We need the floor plate of a 5 kg wafer-handling instrument, 150 a year, for clean air. Datum: middle of the underside, x along the length, front toward −y.

- Host: plain plate, four M4 screws at 273.6 x 146.
- Two side plates, 5 thick and 230 long at the foot (253 above z 9.5), outer faces 152.4 apart; M2.5 screws enter level at x 0 and ±102.5, z 3.
- Four Ø8 pillars at (±127, ±65.5) locate the deck above. Their feet rest at z 4.5, held by M3 screws from below.
- M3 screws or studs from above: boards (17, ±58), (105, ±58); manifold (−50, −42), (−85, −28); earth (−55, 63). M2 cable clamp: (−52, 42), (−52, 52).
- A 40 mm fan at (−15, −43), held by two M3 screws at opposite corners of a 32 square, (−31, −59) and (1, −27), blows down. Its air must leave through two openings in the front plate's foot, x 4.5 to 64 each side, 4 high.
- A cover's skirt ends at z 6.5.

The air has to turn sideways above a plain host plate, so the plate needs a duct in its own thickness. I mill it from 6 mm 6061 and nickel plate it. A plenum 4 mm deep is cut in the underside, open to the front, which leaves a 2 mm roof. Eight Ø9.5 holes under the fan pass 567 mm².

M3 threads in a 2 mm roof would be weak, so a Ø9 land of full thickness stays round each one. A 9 mm wide rib does the same for the front plate's middle screw.

The side plates stand in notches 5 mm deep and 230.2 mm long, with Ø4 reliefs in the corners where a cutter would leave a radius. Pillar seats are bored 1.5 mm deep to fit, since they place the deck. Counterbores from below sink the screw heads, so the plate lies flat on its host.

The model, in build123d:

```python
"""Base."""

from build123d import *

UP = (0, 0, 1)
DOWN = (0, 0, -1)
RIGHT = (1, 0, 0)
ON_FLOOR = (Align.CENTER, Align.CENTER, Align.MIN)
BOTH = (-1, 1)
PITCH = {2: 0.4, 2.5: 0.45, 3: 0.5, 4: 0.7, 5: 0.8}
CLEARANCE = {2: 2.4, 2.5: 2.9, 3: 3.4, 4: 4.5}  # ISO 273 medium
COUNTERBORE = {2.5: 5, 3: 6}
SINK = 3.2  # depth of a counterbore for M3
CORNER_R = 3.5
SWEEP_R = 10
LEAD_IN = 0.3
LENGTH = 280
WIDTH = 152.4
BASE_T, BASE_R = 6, 2.5
MOUNT_D, MOUNT_X, MOUNT_Y = 4.5, 136.8, 73
PANEL_X = 115  # half the bare length of a side plate
SEAM = 0.2
SCREW_XS = (-102.5, 0, 102.5)
SIDE_T = 5
SIDE_Y = WIDTH / 2 - SIDE_T
RELIEF_D = 4
EDGE_THREAD = 9
PILLARS = [(127 * a, 65.5 * b) for a in BOTH for b in BOTH]
PILLAR_D = 8
PILLAR_SEAT = 1.5
LIFT_FACE_X = -123
LIFT_CLAMP_Y = 33
LIFT_CLAMP_Z = 57
CLAMP_SCREW = 5
BASE_CLAMP = (-52, 47)
BOARD_HOLE_X, BOARD_HOLE_Y = 105, 58
STACK_HOLES = [(x, BOARD_HOLE_Y * s) for x in (17, BOARD_HOLE_X) for s in BOTH]
EARTH_X = -55
EARTH_Y = 63
MANIFOLD_X, MANIFOLD_Y = -63, -23
MANIFOLD_SCREWS = [(13, -19), (-22, -5)]
FAN_X, FAN_Y = -15, -43
FAN_SQUARE = 32
FAN_SCREWS = [(FAN_X + FAN_SQUARE / 2 * s, FAN_Y + FAN_SQUARE / 2 * s) for s in BOTH]
EXHAUST_HOLES, EXHAUST_D, EXHAUST_R = 8, 9.5, 14.3
PLENUM_X, PLENUM_Y, PLENUM_H = 64, -15, 4  # half its width, its rear wall, its depth
PLENUM_LAND = 9  # left standing round each thread


def at(point, way=UP, x=None):
    """A place whose z axis points that way."""
    return Plane(origin=point, x_dir=x, z_dir=way).location


MOTOR_CLAMP_AT = [at((LIFT_FACE_X, LIFT_CLAMP_Y, LIFT_CLAMP_Z), RIGHT, UP), Pos(*BASE_CLAMP, BASE_T)]
CLAMP_SCREWS = [(0, CLAMP_SCREW * s) for s in BOTH]
MANIFOLD_AT = Pos(MANIFOLD_X, MANIFOLD_Y, BASE_T)


def boss(points, way, d, length, mode=Mode.ADD):
    with Locations(*[at(point, way) for point in points]):
        Cylinder(d / 2, length, align=ON_FLOOR, mode=mode)


def drill(points, way, d, depth):
    boss(points, way, d, depth, Mode.SUBTRACT)


def tap(points, way, d, depth, run_out=3):
    """A blind thread; its core hole goes run_out pitches deeper."""
    drill(points, way, d, depth)
    drill(points, way, d - PITCH[d], depth + run_out * PITCH[d])


def counterbore(points, way, d, through, sink=SINK):
    drill(points, way, CLEARANCE[d], through)
    drill(points, way, COUNTERBORE[d], sink)


def bore(mouth, way, d, depth):
    """An H7 seat with its lead-in."""
    drill([mouth], way, d, depth)
    with Locations(at(mouth, way)):
        Cone(d / 2 + LEAD_IN, d / 2, LEAD_IN, align=ON_FLOOR, mode=Mode.SUBTRACT)


def level(points, z):
    return [(x, y, z) for x, y in points]


def outline(corners, plane=Plane.XY):
    """A closed sketch through corners (u, v) or (u, v, radius)."""
    area = sum(a[0] * b[1] - b[0] * a[1] for a, b in zip(corners, corners[1:] + corners[:1]))
    with BuildSketch(plane) as sketch:
        Polygon(*[corner[:2] for corner in corners[::1 if area > 0 else -1]], align=None)
        for u, v, *radius in corners:
            if radius:
                fillet(sketch.vertices().sort_by_distance((u, v, 0))[0], radius[0])
    return sketch.sketch


def plan(place, points):
    """Where points of a placed piece lie in the product's x and y."""
    return [tuple((place * Pos(*point)).position)[:2] for point in points]


def base_outline():
    """The side plates stand in its two notches."""
    with BuildSketch() as sketch:
        RectangleRounded(LENGTH, WIDTH, BASE_R)
        with GridLocations(0, WIDTH, 1, 2):
            Rectangle(2 * PANEL_X + SEAM, 2 * SIDE_T, mode=Mode.SUBTRACT)
    return sketch.sketch


def base_threads():
    return STACK_HOLES + plan(MANIFOLD_AT, MANIFOLD_SCREWS) + FAN_SCREWS + [(EARTH_X, EARTH_Y)]


def plenum_outline():
    """Open toward the front. A rib holds the thread of the front plate's middle screw, and a land each upright thread."""
    land, front = PLENUM_LAND / 2, -WIDTH / 2
    half = [(land, EDGE_THREAD + land - SIDE_Y, CORNER_R), (land, front, CORNER_R), (PLENUM_X, front, CORNER_R), (PLENUM_X, PLENUM_Y, SWEEP_R)]
    room = outline(half + [(-x, y, r) for x, y, r in reversed(half)])
    with BuildSketch() as sketch:
        add(room)
        with Locations(*base_threads()):
            Circle(land, mode=Mode.SUBTRACT)
    return sketch.sketch


with BuildPart() as part:
    extrude(base_outline(), BASE_T)
    extrude(plenum_outline(), PLENUM_H, mode=Mode.SUBTRACT)
    with GridLocations(2 * PANEL_X + SEAM, 2 * SIDE_Y, 2, 2):
        Hole(RELIEF_D / 2)  # corner reliefs under the cover
    with GridLocations(2 * MOUNT_X, 2 * MOUNT_Y, 2, 2):
        Hole(MOUNT_D / 2)
    for s in BOTH:
        tap([(x, SIDE_Y * s, BASE_T / 2) for x in SCREW_XS], (0, -s, 0), 2.5, EDGE_THREAD)
    drill(level(base_threads(), 0), UP, 3, BASE_T)
    drill(level(plan(MOTOR_CLAMP_AT[1], CLAMP_SCREWS), 0), UP, 2, BASE_T)
    with Locations((FAN_X, FAN_Y)), PolarLocations(EXHAUST_R, EXHAUST_HOLES, 180 / EXHAUST_HOLES):
        Hole(EXHAUST_D / 2)
    for mouth in level(PILLARS, BASE_T):
        bore(mouth, DOWN, PILLAR_D, PILLAR_SEAT)
    counterbore(level(PILLARS, 0), UP, 3, BASE_T)

result = part.part
```
